Three cones of sewing thread stand in a row behind a machine, on a support that reaches out sideways from a steel arm.

- The arm is square tube, 25 mm. Its side face is the datum; the support is fixed there for good.
- Each cone sits on a dish 125 mm in diameter with an M6 spindle underneath, 33 mm long, held by a nut from below.
- Thread rises straight to fixed eyes 95.5, 240.5 and 385.5 mm from the datum, so each spindle stands under its eye.
- Dish and cone weigh about 0.4 kg each. A hand may lean on the far end with 100 N.
- Painted together with the arm; no open sharp ends.
- 60 a year.

The cones weigh only 12 N together, so the leaning hand sizes this support. Square steel tube, 25 × 2 mm, matches the arm and welds flat against its side. With 100 N at the end, 410 mm out, it sees about 33 MPa and sinks 0.7 mm.

Each spindle goes through both walls in a 6.6 mm hole, in line with its eye. Across 25 mm of tube the 33 mm spindle leaves 8 mm for the nut.

The tube is 410.5 mm long and ends 25 mm past the last hole. That leaves room for a push-in plug, which closes the sawn end and stays clear of the spindle.

Sawing and drilling are the only steps before welding.

CAD program (CadQuery, mm):

```python
"""Cone bar."""

import cadquery as cq

CLEAR = {2.9: 3.4, 3: 3.4, 4: 4.5, 4.8: 5.5, 5: 5.5, 6: 6.6, 8: 9}
POST_X = 112
CONE_XS, CONE_TUBE, CONE_TUBE_T = (220, 365, 510), 25, 2
CONE_BAR_X = POST_X + CONE_TUBE / 2
CONE_BAR_L = CONE_XS[-1] + 25 - CONE_BAR_X


def bar(size, radius):
    """A square bar along x with rounded long edges."""
    return (
        cq.Workplane("XY")
        .box(CONE_BAR_L, size, size, centered=(False, True, True))
        .edges("|X")
        .fillet(radius)
    )


def tube(size, wall, radius):
    return bar(size, radius).cut(bar(size - 2 * wall, radius - wall))


holes = (
    cq.Workplane("XY")
    .pushPoints([(cone - CONE_BAR_X, 0) for cone in CONE_XS])
    .circle(CLEAR[6] / 2)
    .extrude(CONE_TUBE, both=True)
)

result = tube(CONE_TUBE, CONE_TUBE_T, CONE_TUBE_T + 1).cut(holes)
```
